A shaft-mounted gear reducer tries to turn round its axle. A rubber-buffered bolt stops it, and your post carries that bolt's foot plate down from the deck.

Datum: the post's vertical axis, where it meets the deck's underside.
- The foot plate's top face is 473 below the deck.
- The bolt stands 73 to the side of the axis, towards the cart's middle, and 7 behind it. Its head, 28 across, needs a socket from above.
- The reducer's body is 52 behind the axis and rocks a little on its buffers.
- A girder web is 77 to the other side.
- A gusset 12 thick will stand on the post's rear face.

Load: 6 kN at the bolt, up or down, reversing with each start and stop. Indoor air, painted. 100 a year.

The bolt is off to one side, so the post bends as well as pulls: 6 kN x 73 mm = 0.44 kN m. The 7 mm offset adds 0.04 kN m the other way. A closed square section suits this, as it is equally stiff both ways.

I take 60 x 60 x 4 square tube in S235, sawn square at 473. Bending gives 33 MPa and direct load 7, so about 40 MPa. It reverses, so the end welds see a range of 80. Square tube fillet-welded to a plate is rated for a range of 36 at 2 million cycles, so at 80 it lasts 2 million x (36/80)³, or about 180 000 starts and stops at full load. At 100 a day, every day, that is five years, so the welds at both ends must be checked for cracks every year.

The 60 width leaves 22 to the reducer's body and 29 between the tube and the bolt's head for a socket. Its flat faces give the gusset and both end welds a plain seat. There is nothing to drill: a saw cut is the whole job.

CAD program (OpenSCAD, mm):

```openscad
// Torque post. The origin is on its axis at the lower end, on the foot plate; z points up to the deck.

$fn = 96;

DECK_T = 15;
DECK_Z = 725;
UNDER = DECK_Z - DECK_T;
PLATE_T = 12;
FLANGE_D = 380;
AXLE_Z = FLANGE_D / 2;
TORQUE_LUG_T = 20;
BUFFER_H = 25;
FOOT_Z = AXLE_Z + TORQUE_LUG_T / 2 + BUFFER_H;
POST_W = 60;
POST_WALL = 4;
POST_L = UNDER - FOOT_Z - PLATE_T;

module rounded_square(w, r) {
    offset(r = r)
        square(w - 2 * r, center = true);
}

linear_extrude(height = POST_L)
    difference() {
        rounded_square(POST_W, 2 * POST_WALL);
        rounded_square(POST_W - 2 * POST_WALL, POST_WALL);
    }
```
